Where a chip conveyor's bed curves from level up to 60 degrees, on a radius of 457, this side wall keeps chips and steel parts of up to 0.8 kg and 240 long on their path while magnets below the bed pull them along. Its working face stands 111.1 from the bed's centre line, in line with side guides 2.5 thick and 25 high that stop 0.3 short of each end of the curve; it stands on the bed's top face, and a stainless foot strip, 2.5 thick and rolled to the curve, lies along its outer side from 113.6 outward and is welded to it. Coolant wets it all day, the work leans on it with no more than 8 N, and 150 are required each year.

A long part can't follow the hollow of the curve. One that is 240 long bridges it, and its middle rides 240² / (8 x 457) = 16 above the bed. A wall of constant height, 25 like the guides, would leave only 9 to stop it.

So the top edge is a straight line between the guides' tops at the two ends. The wall is 25 high there and rises to 83 in the middle. The lower edge is cut to the bed's 457 radius and closes on it along the whole curve.

It is a flat plate of 304, laser cut, with no bends. The 2.5 thickness carries on the faces of the guides and fills the space up to the foot strip, to which it is welded. Stainless bears the coolant, and unlike mild steel it doesn't become magnetised by the passing bars and gather chips.

The model, in OpenSCAD:

```openscad
// Far cheek, drawn in the side view: x runs level from the bed's tail edge, y up from the floor,
// and z = 0 is the middle of the plate, 112.35 from the bed's centre line.

$fn = 360;

BED_T = 2.5;
INFEED_Z = 140;
TAIL_WALL_X = 25;
INFEED_L = 394;
INCLINE = 60;  // degrees: the rise
LOWER_R = 457;
GUIDE_H = 25;

CURVE_X = TAIL_WALL_X + INFEED_L;  // where the lower curve begins
STEPS = ceil($fn * INCLINE / 360);

// A point on the lower curve, a degrees along it, rise to its left.
function point(a, rise = 0) = [
    CURVE_X + (LOWER_R - rise) * sin(a),
    INFEED_Z + LOWER_R - (LOWER_R - rise) * cos(a)
];

module cheek() {
    linear_extrude(height = BED_T, center = true)
        polygon(concat(
            [for (i = [0 : STEPS]) point(INCLINE * i / STEPS)],
            [point(INCLINE, GUIDE_H), point(0, GUIDE_H)]
        ));
}

cheek();
```
